One of these closes each side of a robot gripper's frame, over its linkage. Heights are from the frame's mounting face; widths are symmetrical about the middle.

- Frame: 38 mm thick and 82 mm high. It is 75 mm wide at the face, 91 mm at 48 mm and 98 mm at 78 mm. The plate follows its sides without a step.
- M3 threads, 7 mm deep, in the frame at (±35.5, 22), (±41, 54) and (±42, 70) mm.
- Hinge pins of 4 mm at (±35, 59) and (±20, 74) mm, and a loose mounting screw, must not be able to fall out.
- The roots of the moving links are to be covered up to 90 mm.
- People work beside it: no screw heads or sharp edges outside.
- At most 150 g, since its weight comes off what the arm can lift.
- 200 a year.

A plain lid does all of this: closing the frame's side keeps pins and screw in. I mill it from 6061-T6 plate, because the outline and the bevel round it then come from the same set-up. It weighs about 104 g; steel would be around 300 g.

The thickness is 4.5 mm. That sinks the M3 countersunk heads 0.3 mm below the face with more than 2 mm of metal left under them. M3 × 10 screws reach 5.8 mm into the 7 mm threads.

The outline follows the frame's sides and runs on to 98 mm, 16 mm past its end, to cover the links' roots. The two corners there are rounded to 8 mm, and a 1 mm chamfer runs round the whole outer edge, where a hand may meet it. A 2 mm chamfer would be too wide: the countersinks, 7.3 mm across, would cut 0.5 mm into it at (±41, 54) mm and just nick it at (±35.5, 22) mm, which would leave sharp ridges. With 1 mm, 0.5 mm of flat face stays beside the nearest countersinks. Tumbling and paint finish it. Both sides of the gripper take the same plate.

CAD program (FreeCAD, mm):

```python
"""Gripper plate."""

import math

import FreeCAD as App
import Part
from FreeCAD import Vector

GRIP_OUTLINE = [(37.5, 0), (45.5, 48), (49, 78), (48, 98)]
GRIP_RADII = [0, 100, 100, 8]
GRIP_PLATE_T = 4.5
GRIP_SCREWS, GRIP_CHAMFER = [(35.5, 22), (41, 54), (42, 70)], 1  # the chamfer stays clear of the countersinks
CLEAR = {2: 2.4, 2.5: 2.9, 3: 3.4, 4: 4.5, 5: 5.5, 6: 6.6, 8: 9}
SUNK = 0.3  # countersunk heads lie this far under the face
SIGNS = (1, -1)


def rounded(points):
    """A closed outline in which the third number is the radius of that corner."""
    corners = []
    for k, (a, b, radius) in enumerate(points):
        corner = Vector(a, b, 0)
        if not radius:
            corners.append([corner])
            continue
        back, ahead = [(Vector(*points[(k + way) % len(points)][:2], 0) - corner).normalize() for way in (-1, 1)]
        half = back.getAngle(ahead) / 2
        reach = radius / math.tan(half)
        middle = (back + ahead).normalize() * (radius / math.sin(half) - radius)
        corners.append([corner + back * reach, corner + middle, corner + ahead * reach])

    edges = []
    for k, corner in enumerate(corners):
        if len(corner) == 3:
            edges.append(Part.Arc(*corner).toShape())
        edges.append(Part.LineSegment(corner[-1], corners[(k + 1) % len(corners)][0]).toShape())
    return Part.Face(Part.Wire(edges))


def clear(piece, places, screw, depth):
    """Clearance holes for that screw, countersunk for ISO 10642, from each place along -z."""
    mouth = CLEAR[screw] / 2
    sink = 2.24 * screw + 2 * SUNK
    wall = [(0, 0.2), (sink / 2 + 0.2, 0.2), (mouth, mouth - sink / 2), (mouth, -depth), (0, -depth)]
    section = Part.Face(Part.makePolygon([Vector(r, 0, z) for r, z in wall + wall[:1]]))
    tool = section.revolve(Vector(0, 0, 0), Vector(0, 0, 1), 360)
    return piece.cut([tool.translated(place) for place in places])


def grip_outline():
    side = [(a, b, radius) for (a, b), radius in zip(GRIP_OUTLINE, GRIP_RADII)]
    return rounded(side + [(-a, b, radius) for a, b, radius in side[::-1]])


def mirrored(points, z):
    return [Vector(side * a, b, z) for side in SIGNS for a, b in points]


def make_gripper_plate():
    plate = grip_outline().extrude(Vector(0, 0, GRIP_PLATE_T))
    top_edges = [e for e in plate.Edges if e.CenterOfMass.z > GRIP_PLATE_T - 0.01]
    plate = plate.makeChamfer(GRIP_CHAMFER, top_edges)
    return clear(plate, mirrored(GRIP_SCREWS, GRIP_PLATE_T), 3, GRIP_PLATE_T)


result = make_gripper_plate()
Part.show(result)
```
